A hydraulic cylinder that fires a pendulum needs its rear anchor on a 30 mm steel wall; three a year. The pin is horizontal, 25 mm thick, and its axis lies 60 mm in front of the wall. It turns in a wrapped bush, 28 mm outside and 25 mm long. The cylinder's fork has a slot of 33 mm and leaves a clear radius of 36 mm round the pin. During a shot the cylinder rises from 17° to 23° above the horizontal. It pushes back with up to 26 kN and pulls with up to 20 kN, many times a day.

The force reverses on every shot, so I want a short, straight load path: one plate on edge, welded to the wall. S355 suits the weld, and a laser cuts the outline.

It is 30 mm thick, which leaves 1.5 mm on each side in the fork. The head's radius of 32 mm clears the fork by 4 mm. Beside the bush that leaves 2 × 18 × 30 = 1,080 mm², so a pull of 20 kN gives 19 MPa.

The push comes in at an angle. Its upright part, 26 × sin 23° = 10 kN, bends the root over 60 mm. The plate therefore widens to 114 mm at the wall, where bending is about 9 MPa and the weld is long.

The bush's seat is bored to 28 H7 after cutting, since a laser edge is too rough for a press fit. A 1 mm chamfer leads the bush in.

The model, in OpenSCAD:

```openscad
// Cylinder lug, drawn lying flat.
//
// The origin is where the pin's axis meets one side of the plate; x points to the wall, y up and z along the pin.
// CHEEK_REAR, the back of the wall, and REAR_PIN are measured from the pendulum's pivot.

$fn = 96;

LEAD_IN = 1;
PLATE_T = 30;
CHEEK_REAR = 745;
LUG_R = 32;
LUG_T = 30;
BUSH_D = 28;
REAR_PIN = [655, -55];

eps = 0.01;

root = CHEEK_REAR - PLATE_T - REAR_PIN[0];

module lug() {
    difference() {
        linear_extrude(LUG_T)
            union() {
                circle(LUG_R);
                polygon([[0, -LUG_R], [root, -LUG_R - 25], [root, LUG_R + 25], [0, LUG_R]]);
            }

        // H7, for the wrapped bush
        translate([0, 0, -eps])
            cylinder(d = BUSH_D, h = LUG_T + 2 * eps);
        translate([0, 0, LUG_T - LEAD_IN - eps])
            cylinder(r1 = BUSH_D / 2 - eps, r2 = BUSH_D / 2 + LEAD_IN + eps, h = LEAD_IN + 2 * eps);
    }
}

lug();
```
